Four times on each robot, a levelling rod hangs on the free end of a pin, and the pin's two taper roller bearings sit in a Ø68 bore. 600 covers a year are needed to close those bores. Because the rod pulls beside the bearings, it wedges them apart, and the cover has to hold the outer ring against up to 15 kN.

From the face round the bore, going in: the outer ring ends at 5 mm with a shim pack of about 1 mm on it, and the turning pin ends at 6 mm. Four M6 threads lie on Ø86, and the face is at least Ø110 wide. A taper grease plug, M6 × 1, goes in the middle. Surroundings: dust and water jets.

With 600 a year this cover should be quick to turn: a flat disc with a short spigot, from C45 bar.

The spigot is Ø67.9 and 4 mm long, and reaches the shims when the flange seats. It is bored to Ø60, so, inside its 0.6 mm chamfer, a ring about 3.4 mm wide presses the pack. 15 kN on its 667 mm² is 22 MPa. The bore stops level with the flange, which leaves 6 mm in front of the turning pin, so no deeper hollow or raised middle is needed.

The flange is Ø104 × 8. Four M6 screws carry 3.8 kN each, well inside what a class 12.9 screw is tightened to. The same 8 mm give the grease plug its thread. After drilling, the outside is painted, and the spigot and the flange's seat are masked: a coat of 0.06 mm under the flange would hold the spigot back by more than the bearings' 0.03 mm of preload.

Four screws don't press bare metal tight against water jets, so a thin film of anaerobic flange sealant goes on the seat, all round and inside the screws, when the cover is fitted. Both faces are first wiped free of grease, and the screws are tightened before the film sets: it then squeezes out until metal meets metal, and doesn't hold the spigot back as paint would. Each time the cover comes off, the old film is cleaned away and a new one put on.

The model, in CadQuery:

```python
"""Rod cap."""

import cadquery as cq

SLIP = 0.05
CLEAR = {3: 3.4, 4: 4.5, 5: 5.5, 6: 6.6, 8: 9, 10: 11, 12: 13.5, 16: 17.5, 20: 22}
ROD_BEARING = (40, 68, 19)
SHIM = 1  # each pair of taper rollers is measured as it is built, and set to 0.03 of preload with shims of 0.1 to 2 in all
ROD_CAP = (104, 86, 4)
CAP_THICK = 8

# A bearing cap; its spigot centres it and bears on the outer ring's shims.
spigot = (
    cq.Workplane("XY")
    .circle(ROD_BEARING[1] / 2 - SLIP)
    .circle(60 / 2)
    .extrude(-(5 - SHIM))
    .faces("<Z")
    .edges(cq.selectors.RadiusNthSelector(-1))
    .chamfer(0.6)
)

# the flange's seat, at z = 0, stays unpainted and is fitted with flange sealant
piece = (
    cq.Workplane("XY")
    .circle(ROD_CAP[0] / 2)
    .extrude(CAP_THICK)
    .faces(">Z")
    .edges()
    .chamfer(1.5)
    .faces("<Z")
    .edges()
    .chamfer(0.5)
    .union(spigot)
)

result = (
    piece.faces(">Z")
    .workplane(origin=(0, 0, 0))
    .polarArray(ROD_CAP[1] / 2, 180 / ROD_CAP[2], 360, ROD_CAP[2])
    .hole(CLEAR[6])
    .faces(">Z")
    .workplane(origin=(0, 0, 0))
    .hole(6)
)
```
